Each leg of a drone stands on a skid tube and needs a joint there. Datum: where the two axes cross; x along the skid, z up the leg.
- Skid: 20.64 mm tube, running through. Leg: 19.05 mm tube with a 1 mm wall, square to the skid, its end at z 13.
- The ground is 13 mm from the skid's axis. Rubber feet elsewhere on the skid should touch first.
- A brace on the leg begins at z 47.
- The leg leans 13° from upright, across the skid. A hard touchdown pushes up with 870 N.
- Both tubes are bonded in.
- Mud, pesticide, stones.
- 40,000 a year.

Two tubes of fixed size crossing at a right angle, 40,000 times a year, make an injection moulding with a slide for each mouth. Glass-filled nylon takes the knocks and doesn't corrode.

The skid sleeve is 52 mm long and 25.2 mm across, which leaves 0.4 mm to the ground for the feet to touch first. The upright is 23.6 mm across and ends at z 44, below the brace. Walls are about 2 mm, thinning slightly toward the mouths with the cores' draft.

The leg goes 31 mm deep and lands on a ledge as wide as its own wall. The touchdown sends 850 N down its axis onto some 55 mm², or 15 MPa, so the bond needn't carry it. A 2.8 mm web on each side braces the upright along the skid, and 2 mm blends soften the corner where the two sleeves meet.

The model, in build123d:

```python
"""Skid tee."""

from math import cos, radians, tan
from build123d import *

ARM_Z = 490
DRAFT = 1
BORE_DRAFT = 0.6
WALL_BLEND = 1.2
JOINT_BLEND = 2
GLUE = 0.1
LEG_D = 19.05
SKID_D = 20.637
PLATE_T = 1.9
FRAME_H = 20
PLATE_Z = FRAME_H + PLATE_T
SKID_Z = 13
LEG_LEAN = 13
LEG_TOP = (ARM_Z - PLATE_Z - SKID_Z) / cos(radians(LEG_LEAN))
LEG_ENDS = (13, LEG_TOP - 7)
RING_R = 12.2
ALONG_X = Plane.YZ
CUT = Mode.SUBTRACT


def slope(angle):
    return tan(radians(angle))


def outline(points, radius=0):
    with BuildSketch() as sketch:
        Polygon(*points, align=None)
        if radius:
            fillet(sketch.vertices(), radius)
    return sketch.sketch


def pad(sketch, z0, z1, draft=0, at=Plane.XY, mode=Mode.ADD):
    """Extrudes a sketch from z0 to z1; it narrows by the draft on the way."""
    face = sketch.face()
    with BuildPart() as feature:
        extrude(face if face.normal_at().Z > 0 else -face, abs(z1 - z0), taper=draft)
        if z1 < z0:
            mirror(about=Plane.XY, mode=Mode.REPLACE)
    add(at * Pos(0, 0, z0) * feature.part, mode=mode)


def spun(profile, at=Plane.XY, mode=Mode.ADD):
    """Revolves corners (radius, height) about the z axis of a place."""
    with BuildPart() as feature:
        with BuildSketch(Plane.XZ):
            Polygon(*profile, align=None)
        revolve(axis=Axis.Z)
    add(at * feature.part, mode=mode)


def peg(d, z0, z1, draft=0, at=Plane.XY, mode=Mode.ADD):
    """A round boss of diameter d at z0; it narrows by the draft toward z1."""
    spun([(0, z0), (d / 2, z0), (d / 2 - abs(z1 - z0) * slope(draft), z1), (0, z1)], at, mode)


def bore(d, z0, z1, draft=0, at=Plane.XY):
    """A hole of diameter d at z0; it widens by the draft toward z1."""
    peg(d, z0, z1, -draft, at, CUT)


TEE = (26, 44)

with BuildPart() as tee:
    peg(2 * SKID_Z - 0.8, -TEE[0], TEE[0], at=ALONG_X)
    peg(2 * RING_R - 0.8, 0, TEE[1])
    fillet(tee.edges(Select.NEW), JOINT_BLEND)
    pad(outline([(24, 11), (10, 36), (-10, 36), (-24, 11)]), -1.4, 1.4, at=Plane.XZ)
    fillet(tee.edges(Select.NEW), WALL_BLEND)
    for way in (-1, 1):
        bore(SKID_D + GLUE / 2, 0, way * TEE[0], BORE_DRAFT, ALONG_X)
    bore(LEG_D + GLUE / 2, LEG_ENDS[0], TEE[1], BORE_DRAFT)
    bore(LEG_D - 2.4, 0, LEG_ENDS[0], DRAFT)

result = tee.part
```
